- Job: takes the torque from a plastic worm wheel to a wiper crank.
- Datum: the wheel's middle plane; z toward the crank.
- Wheel: its hub is moulded round the shaft, up to z = 5.6, and may close over the end down to z = -9.
- Bushes: 12 mm bore, between z = 6 and 28.2; then a 12 x 2 O-ring.
- Washer from z = 31 to 32; on it stands a push-on toothed retainer, 1.8 mm high, that bites at 11.4 mm diameter.
- Crank: z = 38 to 43, serrated 1:3 bore, 11.6 mm at its large end; above it a 2 mm washer and an M8 nut.
- A link crosses over the axis at z = 55.4.
- Load: 30 N m, and 1.5 kN sideways at z = 59.2.
- Rain on the crank's end.
- 100,000 a year.

The shaft is cold-formed from C45, its journal ground and the whole plated. At 11.96 mm it has 0.04 mm of play in the bushes. The end inside the hub is knurled, so that the moulded plastic cannot turn on it. The knurl is 40 V-grooves, 0.3 mm deep, from z = -6.5 to 4.5; above them the mould shuts on a smooth shaft.

The cone starts at z = 37 and ends at 42.1, 0.9 mm below the crank's upper face. The nut can therefore always pull the crank tight without meeting the cone's end. The cone has 40 serrations, V-grooves 0.3 mm deep that run along it. A smooth cone would hold by friction alone: at a coefficient of 0.12 the nut would have to pull with 30 N m × (0.164 + 0.12 × 0.986)/(0.12 × 5.5 mm) = 13 kN, and an M8 thread in normalised C45 yields at 12 kN. The serrations' flanks take the 30 N m at about 115 MPa. The crank's designer is asked for a bore that matches: 40 V-shaped teeth, 0.3 mm high, that stand inward from its 1:3 cone. An M8 thread runs on to z = 53, which passes through the nut and stays 2.4 mm under the link.

The weakest section is the retainer's groove, 1 mm wide and 11.4 mm across. The side load bends it with 1500 N × 25.9 mm/145 mm³ = 268 MPa, and the torque adds 103 MPa in shear: about 320 MPa together. At the crank's lower face the serrations leave 11.0 mm, and the same sum gives about 310 MPa. Normalised C45 yields near 340, and cold drawing raises that, so the frozen case is close and has to be tested.

The part in CadQuery (millimetres):

```python
"""Output shaft."""

import cadquery as cq

JOURNAL, PLAY = 12, 0.04
SHAFT_D = JOURNAL - PLAY
WASHER_T = 1
RETAINER_H = 1.8
GROOVE_D = 11.4
GROOVE_W = 1
THREAD_D = 8
TAPER = 1 / 3
TOWER_Z = (6, 31)
CRANK_Z = 38
CONE_END = 42.1
SHAFT_Z = (-7.5, 53)
CONE_START = CRANK_Z - 1
SERRATIONS, SERRATION_H = 40, 0.3  # on the cone, to match the crank's bore, and as the knurl in the hub
SERRATION_START = CONE_START + 0.3  # below the crank
KNURL_Z = (-6.5, 4.5)  # above it the hub's mould shuts on a smooth shaft


def turned(*outline):
    """A half section of (r, z), revolved about z."""
    return cq.Workplane("XZ").polyline(outline).close().revolve(360, (0, 0, 0), (0, 1, 0))


def ring(bore, d, z0, z1):
    return cq.Workplane("XY", origin=(0, 0, z0)).circle(d / 2).circle(bore / 2).extrude(z1 - z0)


def shaft(*outline, groove):
    """A shaft with the groove for its retainer, which stands on the washer at z = groove."""
    return turned(*outline).cut(
        ring(GROOVE_D, 2 * JOURNAL, groove + RETAINER_H - GROOVE_W, groove + RETAINER_H)
    )


def cone_d(z):
    """The output shaft's 1:3 cone."""
    return SHAFT_D - (z - CONE_START) * TAPER


def serrated(part, d, z0, z1, taper=0):
    """Cuts V-grooves of 90 degrees along a surface of diameter d at z0 that narrows by taper toward z1."""
    lean, h = taper / 2, SERRATION_H
    plane = cq.Plane((d / 2, 0, z0), (1, 0, lean), (-lean, 0, 1))
    groove = cq.Workplane(plane).polyline([(-h, 0), (h, 2 * h), (h, -2 * h)]).close().extrude(z1 - z0)
    for k in range(SERRATIONS):  # the half step keeps them off the seam of the turned faces
        part = part.cut(groove.rotate((0, 0, 0), (0, 0, 1), 360 * (k + 0.5) / SERRATIONS), clean=False)
    return part


r, tip = SHAFT_D / 2, THREAD_D / 2

result = shaft(
    (0, SHAFT_Z[0]),
    (r - 0.5, SHAFT_Z[0]),
    (r, SHAFT_Z[0] + 0.5),
    (r, CONE_START),
    (cone_d(CONE_END) / 2, CONE_END),
    (tip, CONE_END + 0.4),
    (tip, SHAFT_Z[1] - 0.8),
    (tip - 0.8, SHAFT_Z[1]),
    (0, SHAFT_Z[1]),
    groove=TOWER_Z[1] + WASHER_T,
)
result = serrated(result, SHAFT_D, *KNURL_Z)
result = serrated(result, cone_d(SERRATION_START), SERRATION_START, CONE_END + 1, TAPER)
```
